Low kerbs rub along the sides of a cleaning robot's deck, where a rubber strip protects each cover. One clip holds each end of a strip. Datum: a cored hole in the cover's flat face, 2.3 mm wide and 8 mm deep, for a 2.9 mm tapping screw; u runs along the strip.

- The strip is 3 mm thick. Its end is a tongue 20 mm high, centred on u, from u 7.5 to 15. From u 15 on it is 32 mm high and stays free.
- The tongue must not slip out when the strip is rubbed.
- Screw head: 5.5 mm across, 2.4 mm high.
- The robot's skirt is 18 mm outside the cover's face, and the deck moves up and down behind it.
- The same clip serves front and rear ends, turned round.
- Wet, with grit and detergent.
- 1,200 a year.

At 1,200 a year a small open-and-shut mould pays, so the clip is injection moulded in ABS. Its hollows open toward the cover, the screw's counterbore away from it, and no slides are needed.

It is a pad 30 mm square and 6 mm high, with 1° of draft and a 0.8 mm chamfer round its face, so that a kerb that overlaps it by no more than that glances off. It leaves 12 mm to the skirt.

The tongue lies in a channel from u 7 to the pad's edge. It is 20.6 mm wide and 2.6 mm deep, so the screw squeezes the 3 mm rubber by 0.4 mm, which holds it.

Three more hollows in the back, 3 mm deep, leave a skin of 3 mm and lessen sink marks. On both sides of the channel the pad stays solid, 4.7 mm wide and 6 mm high, and may sink a little there, which does no harm. Round the screw's axis the pad stays solid for 5 mm. The 3.2 mm hole has a counterbore 2 mm deep, so the head stands only 0.4 mm proud.

With a strip 3 mm thick all along, the pads stand 3 mm outside its face and the screw heads 3.4 mm, so a long kerb rubs on ABS and steel and never reaches the rubber. A lower pad is no cure, as it has to lie over the tongue. So the strip's designer is asked to make the strip 7 mm thick from u 15 on, up to the level of the pads' upper edge, with a 1 mm chamfer at both ends, where a kerb slides on from the pad. The tongue stays 3 mm, and the clip takes it as it is. The rubber then stands 0.6 mm outside the heads, and 11 mm is left to the skirt. Above the pads' edge the strip stays 3 mm thick, which leaves fingers 4 mm under the head of the right cover's lowest thumb screw. The model below shows only the clip.

The model, in FreeCAD:

```python
"""Guard clip."""

import math

import FreeCAD as App
import Part
from FreeCAD import Vector


def rounded(u0, u1, v0, v1, radius, z=0):
    """A closed rectangular outline with rounded corners, at height z."""
    k = radius * (1 - math.sqrt(0.5))

    def line(a, b):
        return Part.LineSegment(Vector(*a, z), Vector(*b, z)).toShape()

    def arc(a, b, c):
        return Part.Arc(Vector(*a, z), Vector(*b, z), Vector(*c, z)).toShape()

    return Part.Wire([
        line((u0 + radius, v0), (u1 - radius, v0)),
        arc((u1 - radius, v0), (u1 - k, v0 + k), (u1, v0 + radius)),
        line((u1, v0 + radius), (u1, v1 - radius)),
        arc((u1, v1 - radius), (u1 - k, v1 - k), (u1 - radius, v1)),
        line((u1 - radius, v1), (u0 + radius, v1)),
        arc((u0 + radius, v1), (u0 + k, v1 - k), (u0, v1 - radius)),
        line((u0, v1 - radius), (u0, v0 + radius)),
        arc((u0, v0 + radius), (u0 + k, v0 + k), (u0 + radius, v0)),
    ])


MOULD_DRAFT = 1

inset = 6 * math.tan(math.radians(MOULD_DRAFT))
top = 15 - inset
clip = Part.makeLoft(
    [rounded(-15, 15, -15, 15, 2), rounded(-top, top, -top, top, 2 - inset, 6)],
    True,
    True,
)
clip = clip.makeChamfer(0.8, [e for e in clip.Edges if e.CenterOfMass.z > 5.99])

pocket = Part.Face(rounded(-12.5, 0, -12.5, 12.5, 1)).extrude(Vector(0, 0, 3))
clip = clip.cut(pocket.cut(Part.makeCylinder(5, 3)))
for v0, v1 in [(-12.5, -5.5), (5.5, 12.5)]:
    clip = clip.cut(Part.Face(rounded(2, 5, v0, v1, 1)).extrude(Vector(0, 0, 3)))
clip = clip.cut(Part.makeBox(8, 20.6, 2.6, Vector(7, -10.3, 0)))  # squeezes the strip's end
clip = clip.cut(Part.makeCylinder(3.2 / 2, 6))
clip = clip.cut(Part.makeCylinder(6.5 / 2, 2, Vector(0, 0, 4)))

result = clip.removeSplitter()
Part.show(result)
```
